Design the bare blade for a three-blade rotor that turns clockwise seen from above, up to 1,400 rpm, within a 1,900 mm circle. Radii are from the mast.

The root sits in a fork with a 24.1 mm gap and its floor at radius 70. A bolt square to the blade at radius 96, in a 9.9 mm bush, holds it; the blade folds 110° either way about that bolt. Two 1.5 mm root plates lie on its faces, 25 mm wide at the bolt and reaching 69 mm beyond it. Their 4 mm rivets sit 24, 42 and 60 mm outboard of the bolt.

Against flutter, the blade must hold a 4 × 350 mm tungsten rod centred at radius 695, 11 mm ahead of the pitch axis. Each blade lifts 64 N in hover and pulls 4 kN at top speed. Outdoor use. 120 a year, with no money for moulds.

Without moulds, a laminated blade is out. Ash is strong along the grain and can be routed from a plank, then painted against damp.

The section is symmetric, which keeps pitching moments low, with the pitch axis near quarter chord. Chord runs from 70 mm at radius 255 to 61 mm at 880, and thickness from 10 to 7 mm. The trailing edge is 1.2 mm, so that it survives routing.

The root is 21 mm thick with flat faces: with two 1.5 mm plates it makes 24 mm, which fits the fork. Its rounded heel stays clear of the fork floor as the blade folds. Holes of 10 and 4.1 mm take the bush and rivets.

A round-bottomed groove, 4.1 mm wide, opens upward for the rod. At its inner end, near radius 520, about 390 mm² of wood remains. Even the full 4 kN there gives only about 10 MPa.

The part in build123d (millimetres):

```python
"""Front blade."""

import math
from functools import cache
from build123d import *

ROTOR_R = 950
GLUE = 0.1
BLADE = [(76, 17, -17, 28, 1), (112, 17, -17, 28, 1), (165, 17, -31, 27, 1), (210, 18, -46, 14, 0.15), (255, 18, -52, 10, 0), (450, 18, -51, 9, 0),
         (700, 17, -48, 8, 0), (880, 16, -45, 7, 0), (920, 11, -46, 6, 0), (ROTOR_R - 1, -8, -48, 4, 0)]
BLADE_BOLT_R = 96
ROOT_T = 21
HEEL_X = 79
HEEL_R = 22
BUSH_D = 10
ROOT_RIVETS = (24, 42, 60)
RIVET_D = 4
TRAILING_T = 1.2                                 # a routed edge needs this much
WEIGHT_D, WEIGHT_L, WEIGHT_AT = 4, 350, (695, 11, 0.2)      # a tungsten rod in the nose puts flutter above 1,700 rpm
RIVET_HOLE = RIVET_D + 0.1
X = Vector(1, 0, 0)


def smooth_rows(rows, count):
    """Rows at even steps, on curves that pass through the given ones and never overshoot them."""
    steps = [math.hypot(b[0] - a[0], max(abs(v - u) for u, v in zip(a[1:], b[1:]))) for a, b in zip(rows, rows[1:])]
    rates = [[(v - u) / h for u, v in zip(a, b)] for a, b, h in zip(rows, rows[1:], steps)]
    slopes = [rates[0], *([2 * p * q / (p + q) if p * q > 0 else 0 for p, q in zip(a, b)] for a, b in zip(rates, rates[1:])), rates[-1]]
    out = []
    for i in range(count):
        s, k = i * sum(steps) / (count - 1), 0
        while k < len(steps) - 1 and s > steps[k]:
            s, k = s - steps[k], k + 1
        t, h = s / steps[k], steps[k]
        out.append([(1 + 2 * t) * (1 - t) ** 2 * a + t * (1 - t) ** 2 * h * p + t * t * (3 - 2 * t) * b + t * t * (t - 1) * h * q
                    for a, b, p, q in zip(rows[k], rows[k + 1], slopes[k], slopes[k + 1])])
    return out


def aerofoil(r, lead, trail, thick, blunt):
    """A symmetric four-digit section across the blade at radius r; blunt turns it into the root's full oval."""
    shares = [(1 - math.cos(2.8 * k / 12)) / (1 - math.cos(2.8)) for k in range(13)]
    foil = [5 * (0.2969 * s ** 0.5 - 0.126 * s - 0.3516 * s ** 2 + 0.2843 * s ** 3 - 0.1036 * s ** 4) for s in shares]
    oval = [max(1 - abs(2 * s - 1) ** 3, 0) ** 0.45 / 2 for s in shares]
    half = [thick * (f + blunt * (o - f)) + s ** 6 * TRAILING_T / 2 for f, o, s in zip(foil, oval, shares)]
    upper = [Vector(r, lead + (trail - lead) * s, h) for s, h in zip(shares, half)]
    points = [*upper[::-1], *(Vector(p.X, p.Y, -p.Z) for p in upper[1:])]
    return Wire([Edge.make_spline(points, parameters=list(range(len(points)))), Edge.make_line(points[-1], points[0])])


@cache
def blade_loft():
    return Solid.make_loft([aerofoil(*row) for row in smooth_rows(BLADE, 48)])


@cache
def weight_groove():
    """Round-bottomed, from the upper face."""
    wide = WEIGHT_D + GLUE
    with BuildPart() as groove:
        with BuildSketch(Pos(WEIGHT_AT)):
            SlotCenterToCenter(WEIGHT_L, wide)
        extrude(amount=ROOT_T / 2)
        with BuildSketch(Pos(WEIGHT_AT)) as half:
            SlotCenterToCenter(WEIGHT_L, wide)
            split(bisect_by=Plane.XZ)
        revolve(half.sketch, Axis(WEIGHT_AT, X), 180)
    return groove.part


@cache
def make_rear_blade():
    """Along +X from the mast, leading edge toward +Y."""
    with BuildPart() as blade:
        add(blade_loft())
        with BuildSketch():
            with Locations((HEEL_X + HEEL_R, 0)):
                Circle(HEEL_R)
                Rectangle(ROTOR_R, 8 * HEEL_R, align=(Align.MIN, Align.CENTER))
        extrude(amount=ROOT_T / 2, both=True, mode=Mode.INTERSECT)
        with Locations((BLADE_BOLT_R, 0, 0)):
            Hole(BUSH_D / 2)
            with Locations(*[(x, 0) for x in ROOT_RIVETS]):
                Hole(RIVET_HOLE / 2)
        add(weight_groove(), mode=Mode.SUBTRACT)
    return blade.part


@cache
def make_front_blade():
    return mirror(make_rear_blade(), Plane.XZ)


result = make_front_blade()
```
